Two crossing axes of a robot meet in this part. Its underside, z = 0, sits on four guide blocks centred at x = ±85, y = ±140 mm, each with M6 threads on 35 x 50 mm (x by y). Its top carries four smaller blocks at x = ±105, y = ±80 mm, with M5 threads on 36 x 32 mm. A pinion 64 mm across passes through at x = −20, y = −170 mm and needs ±1.5 mm of adjustment along x. In work an upper block loads it with up to 3.1 kN. End buffers on M10 studs push on its edges with up to 29 kN along y and 13 kN along x. It travels at 2.5 m/s, so mass counts; 300 a year.

The part is a flat plate with exact faces and many holes, and it has to be light: 6061-T6, milled from plate and anodised, 300 x 440 x 20 mm.

An upper block stands 60 mm along y from the lower block beside it. The strip between the middle window and the edge is 95 mm wide, or 75 mm less the screw holes. Its stress is 3,100 × 60 / (75 × 20² / 6) = 37 MPa.

The window, 110 x 200 mm, takes out metal between the block rows. A slot of 75 x 72 mm lets the pinion through with room for its adjustment. Screws for the lower blocks enter from above and those for the upper blocks from below, all with sunk heads, so each set leaves the opposite face clear.

The 20 mm edges hold the M10 buffer threads at mid-height. Further threads take the drives, a lifting eye, a switch and the cable clamps.

The model, in build123d:

```python
"""Carriage."""

import math
from collections import namedtuple
from build123d import *

UP, FRONT, FAR = Vector(0, 0, 1), Vector(1, 0, 0), Vector(0, 1, 0)  # FRONT: toward the mould; FAR: along the beam to the press
DOWN, REAR, NEAR = -UP, -FRONT, -FAR
BOTH = (-1, 1)
PITCH = {3: 0.5, 4: 0.7, 5: 0.8, 6: 1, 8: 1.25, 10: 1.5, 12: 1.75, 16: 2, 20: 2.5}
CLEAR = {3: 3.4, 4: 4.5, 5: 5.5, 6: 6.6, 8: 9, 10: 11, 12: 13.5, 16: 17.5, 20: 22}
SINK = {4: 8, 5: 10, 6: 11, 8: 15}
BEAM_H = 130
BEAM_AT = Vector(0, 0, 2820)
BEAM_TOP = BEAM_AT.Z + BEAM_H
SEAT_STOCK = 2.5  # milled off a seat or a datum edge; it takes up the bow and twist of a weldment or an extrusion
SEAT_T = 10 - SEAT_STOCK
SEAT_TOP = BEAM_TOP + SEAT_T
STOP_X = -60
CAM_AT = Vector(51, 220, BEAM_TOP)
Guide = namedtuple("Guide", "wide high waist screw hole head sink total gap block long steel bx by deep")
GUIDE20 = Guide(20, 17.5, 14.6, 5, 6, 9.5, 8.5, 30, 4.6, 44, 77.5, 50.5, 36, 32, 6)
GUIDE25 = Guide(23, 22, 16.6, 6, 7, 11, 9, 40, 5.5, 48, 84, 58, 35, 35, 8)
GUIDE25_LONG = GUIDE25._replace(long=104.6, steel=78.6, bx=50)
TRAVERSE_RAIL_X = 85
KICK_RAIL_Y = 80
MODULE = 2
PINION_TEETH = 30
PINION_R = MODULE * PINION_TEETH / 2
FELT_TEETH = 17
FELT_R = MODULE * FELT_TEETH / 2
FELT_OFF = PINION_R + FELT_R
AXLE_M = 10
CARRIAGE_W, CARRIAGE_Y, CARRIAGE_T = 300, (3810, 4250), 20
KICK_Y = 4055
CARRIAGE_AT = Vector(0, KICK_Y, SEAT_TOP + GUIDE25_LONG.total)
CARRIAGE_TOP = CARRIAGE_AT.Z + CARRIAGE_T
TRAVERSE_BLOCK_Y, KICK_BLOCK_X = 140, 105
DRIVE_PLATE_T = 12
MESH_PLAY = 3
TRAVERSE_DRIVE = Vector(-20, 3885, CARRIAGE_TOP + DRIVE_PLATE_T)
KICK_DRIVE, DRIVE_BRACKET_L, DRIVE_BRACKET_T, DRIVE_BRACKET_FOOT = Vector(15, 4212, CARRIAGE_TOP + 42), 160, 20, 20
CHAMBER_D = 68
CHAMBER_AT = Vector(TRAVERSE_DRIVE.X, TRAVERSE_DRIVE.Y, CARRIAGE_AT.Z)
CARRIAGE_EYE = Vector(128, 4215, CARRIAGE_TOP)  # with the two eyes on the stops it spans the centre of gravity, so the robot hangs level from a spreader
SENSOR_D = 12
ZONE_SENSOR = Vector(CAM_AT.X, 3830, CARRIAGE_TOP)
BUFFER_M = 10
BUFFER_STUD = 20
BUFFER_Z = CARRIAGE_AT.Z + CARRIAGE_T / 2
TRAVERSE_BUFFERS = [(Vector(STOP_X + 5, y, BUFFER_Z), FAR * s) for y, s in zip(CARRIAGE_Y, BOTH)]
KICK_BUFFERS = [(Vector(s * CARRIAGE_W / 2, KICK_Y, BUFFER_Z), FRONT * s) for s in BOTH]
CLAMP_H = 16
KICK_NOSE = 485
KICK_AT = Vector(KICK_NOSE, KICK_Y, CARRIAGE_TOP + GUIDE20.total)
CARRIER_T = 6
BRACKET_T = 4


def frame(point, normal=UP, x=None):
    """A place whose z runs along normal."""
    return Location(Plane(point, x_dir=x or (FAR if abs(normal.X) > 0.9 else FRONT), z_dir=normal))


def spots(place, points):
    return [(place * Pos(*p)).position for p in points]


def corners(middle, u, v):
    return [middle + u * i + v * j for i in BOTH for j in BOTH]


def boss(points, way, d, length, mode=Mode.ADD):
    """Cylinders that run from the points along way."""
    with Locations(*[frame(p, way) for p in points]):
        Cylinder(d / 2, length, align=(Align.CENTER, Align.CENTER, Align.MIN), mode=mode)


def bore(points, way, d, depth, lead_in=0):
    boss(points, way, d, depth, Mode.SUBTRACT)
    if lead_in:
        with Locations(*[frame(p, way) for p in points]):
            Cone(d / 2 + lead_in, d / 2, lead_in, align=(Align.CENTER, Align.CENTER, Align.MIN), mode=Mode.SUBTRACT)


def rounded(plane, w, h, radius, middle=(0, 0)):
    with BuildSketch(plane) as flat:
        with Locations(middle):
            RectangleRounded(w, h, radius)
    return flat.sketch


Screws = namedtuple("Screws", "points way m length grip kind", defaults=["ISO4762"])


def through(screws, origin, thick, start=0):
    """Clearance holes, counterbored where the heads lie below the face."""
    points = [p - origin + screws.way * start for p in screws.points]
    bore(points, screws.way, CLEAR[screws.m], thick)
    if start + thick > screws.grip + 0.1:
        bore([p + screws.way * thick for p in points], -screws.way, SINK[screws.m], start + thick - screws.grip)


def tapped(screws, origin, wall=0):
    """Threads through a wall, or blind with room for the tap."""
    points, pitch = [p - origin for p in screws.points], PITCH[screws.m]
    depth = wall or math.ceil(screws.length - screws.grip + 1.5 * pitch)
    bore(points, -screws.way, screws.m, depth)
    if not wall:
        bore(points, -screws.way, round(screws.m - pitch + 0.01, 1), depth + 2 * pitch)


def block_holes(guide):
    return corners(Vector(0, 0, guide.total), FRONT * (guide.bx / 2), FAR * (guide.by / 2))


def on_all(places, points):
    return [p for place in places for p in spots(place, points)]


TRAVERSE_BLOCKS = [frame(p, UP, FAR) for p in corners(Vector(0, KICK_Y, SEAT_TOP), FRONT * TRAVERSE_RAIL_X, FAR * TRAVERSE_BLOCK_Y)]
KICK_BLOCKS = [frame(p, DOWN, FRONT) for p in corners(Vector(0, KICK_Y, KICK_AT.Z), FRONT * KICK_BLOCK_X, FAR * KICK_RAIL_Y)]
CARRIAGE_CLAMPS = [frame((-107, y, CARRIAGE_AT.Z), DOWN, REAR) for y in (3850, 4060)]
TRAVERSE_BLOCK_SCREWS = Screws(on_all(TRAVERSE_BLOCKS, block_holes(GUIDE25_LONG)), UP, 6, 20, 13)
KICK_BLOCK_SCREWS = Screws(on_all(KICK_BLOCKS, block_holes(GUIDE20)), DOWN, 5, 16, 11)
CHAMBER_SCREWS = Screws([CHAMBER_AT + p for p in ((-32, -34, 0), (-32, 34, 0))], UP, 5, 25, 13)
DRIVE_PLATE_SCREWS = Screws(corners(TRAVERSE_DRIVE - (0, 0, DRIVE_PLATE_T), FRONT * 49, FAR * 26), UP, 6, 25, DRIVE_PLATE_T + 1.6)
DRIVE_BRACKET_SCREWS = Screws([Vector(KICK_DRIVE.X + s * (DRIVE_BRACKET_L / 2 - 10), KICK_DRIVE.Y - DRIVE_BRACKET_T / 2, CARRIAGE_TOP) for s in BOTH], UP, 8, 35, DRIVE_BRACKET_FOOT)
CARRIER_AT = Vector(-120, CARRIAGE_Y[1], BUFFER_Z)
CARRIER_SCREWS = Screws([CARRIER_AT + FRONT * (s * 15) for s in BOTH], FAR, 6, 25, CARRIER_T + BRACKET_T)  # they hold the chain arm too
CARRIAGE_CLAMP_SCREWS = Screws([clamp.position for clamp in CARRIAGE_CLAMPS], DOWN, 5, 25, CLAMP_H)

near, far = (y - KICK_Y for y in CARRIAGE_Y)
with BuildPart() as carriage:
    extrude(rounded(Plane.XY, CARRIAGE_W, far - near, 8, (0, (near + far) / 2)), CARRIAGE_T)
    with BuildSketch():
        RectangleRounded(110, 200, 15)  # the window saves weight
        with Locations(CHAMBER_AT - CARRIAGE_AT):
            SlotOverall(CHAMBER_D + 4 + MESH_PLAY, CHAMBER_D + 4)  # the pinion passes here
    extrude(amount=CARRIAGE_T, mode=Mode.SUBTRACT)
    for screws in (TRAVERSE_BLOCK_SCREWS, KICK_BLOCK_SCREWS, CHAMBER_SCREWS):
        through(screws, CARRIAGE_AT, CARRIAGE_T)
    for screws in (DRIVE_PLATE_SCREWS, DRIVE_BRACKET_SCREWS):
        tapped(screws, CARRIAGE_AT, CARRIAGE_T)
    for screws in (CARRIER_SCREWS, CARRIAGE_CLAMP_SCREWS):
        tapped(screws, CARRIAGE_AT)
    for at, way in TRAVERSE_BUFFERS + KICK_BUFFERS:
        tapped(Screws([at], way, BUFFER_M, BUFFER_STUD, 0), CARRIAGE_AT)
    bore([CHAMBER_AT + NEAR * FELT_OFF - CARRIAGE_AT], UP, AXLE_M, CARRIAGE_T)
    bore([CARRIAGE_EYE - CARRIAGE_AT], DOWN, 16, CARRIAGE_T)  # M16
    bore([ZONE_SENSOR - CARRIAGE_AT], DOWN, SENSOR_D, CARRIAGE_T)  # M12 x 1

result = carriage.part
```
